This is the layer of a walking aid's waist belt that lies against the wearer. It also sets the outline for the padding and outer cloth sewn behind it. 20,000 a year.

Heights are from the middle of the belt's webbing.
- The waist is 840 mm round as worn, and the belt closes from 700 to 1150 mm. Down to 780 mm its ends must not overlap.
- A 76 mm long buckle closes the webbing at the front.
- The webbing is 38 mm wide. Stiffeners 48 mm high, centred on it, lie inside the pad.
- A 25 mm tape is folded over the whole edge in one run.
- Room: 45 mm above; below, 55 mm at the back, but only 40 mm at the front, where the thigh rises in sitting.
- It meets sweat and is washed often.

Sweat and washing ask for an open cloth, so the lining is a 1 mm mesh, cut flat on a steel-rule die. It is sewn flat and takes its curve when the belt is worn.

It is 730 mm long. On the 840 mm waist that leaves 110 mm between the ends; at 780 mm there are still 50 mm. Below 730 mm the ends overlap, by 30 mm at 700 mm, and the pad lies double there.

The upper edge runs level, 36 mm above the webbing's middle. The lower edge lies 44 mm below it at the back and rises smoothly to 30 mm at the front, to clear the raised thigh. That makes 80 mm of height behind and 66 mm in front, which covers the 48 mm stiffeners with at least 6 mm of cloth beyond them.

All four corners have a 28 mm radius, so the tape can follow the edge without a cut or a pleat.

CAD program (CadQuery, mm):

```python
"""Belt lining."""

from itertools import accumulate
from math import cos, dist, pi, radians, sin
import cadquery as cq

BELT_A, BELT_B, BELT_R = 118, 135, 100
PAD_GAP, PAD_TOP, PAD_FRONT_DROP, PAD_BACK_DROP, PAD_CORNER = 110, 36, 30, 44, 28
LINING = (0, 1)


def polar(r, angle):
    return r * cos(radians(angle)), r * sin(radians(angle))


def ease(t):
    t = min(max(t, 0), 1)
    return t * t * (3 - 2 * t)


def cut_shape(start, end, edges, first=0, last=0, step=8):
    """Rows (s, bottom, top) of a cloth piece between edges(s), its ends rounded by first and last."""
    count = round((end - start - first - last) / step)
    quarter = lambda r: [polar(r, 90 * k / n) for n in [max(round(3 * r / step), 8)] for k in range(n)] if r else []
    spots = [(start + first - c, first - s) for c, s in quarter(first)]
    spots += [(start + first + (end - start - first - last) * k / count, 0) for k in range(count + 1)]
    spots += [(end - last + c, last - s) for c, s in reversed(quarter(last))]
    return [(s, edges(s)[0] + inset, edges(s)[1] - inset) for s, inset in spots]


def wrap(place, rows, layer):
    """A cloth layer bent round a form. place(s, out) is the point in plan; layer gives its two faces."""
    run = [0, *accumulate(dist(a[::2], b[::2]) for a, b in zip(rows, rows[1:]))]
    rails = [cq.Edge.makeSpline([cq.Vector(*place(row[0], out), row[edge]) for row in rows], parameters=run)
             for out, edge in ((layer[0], 1), (layer[0], 2), (layer[1], 2), (layer[1], 1))]
    sides = [cq.Face.makeRuledSurface(a, b) for a, b in zip(rails, rails[1:] + rails[:1])]
    ends = [cq.Face.makeFromWires(cq.Wire.makePolygon(points, close=True))
            for points in ([rail.startPoint() for rail in rails], [rail.endPoint() for rail in rails])]
    return cq.Solid.makeSolid(cq.Shell.makeShell(sides + ends)).fix()


BELT_RUN = [(BELT_B - BELT_R, 0), (BELT_R * pi / 2, 90), (2 * (BELT_A - BELT_R), 0), (BELT_R * pi / 2, 90)]
PAD_S = sum(length for length, _ in BELT_RUN) - (PAD_GAP / 2 - BELT_RUN[0][0])


def on_belt(s, out):
    """The point in plan at s from the middle of the back, positive toward the left."""
    x, y, angle, rest = BELT_A, 0, 0, abs(s)
    for length, turn in BELT_RUN:
        step = min(rest, length)
        if turn:
            after = angle - turn * step / length
            x += BELT_R * (cos(radians(after)) - cos(radians(angle)))
            y += BELT_R * (sin(radians(after)) - sin(radians(angle)))
            angle = after
        else:
            x, y = x + step * sin(radians(angle)), y - step * cos(radians(angle))
        rest -= step
    dx, dy = polar(out, angle)
    return x + dx, (y + dy) * (1 if s >= 0 else -1)


def pad_rows(step=8):
    drop = lambda s: PAD_BACK_DROP + (PAD_FRONT_DROP - PAD_BACK_DROP) * ease((abs(s) - 100) / 200)
    return cut_shape(-PAD_S, PAD_S, lambda s: (-drop(s), PAD_TOP), PAD_CORNER, PAD_CORNER, step)


rows = pad_rows()
layer = LINING

result = cq.Workplane(obj=wrap(on_belt, rows, layer))
```
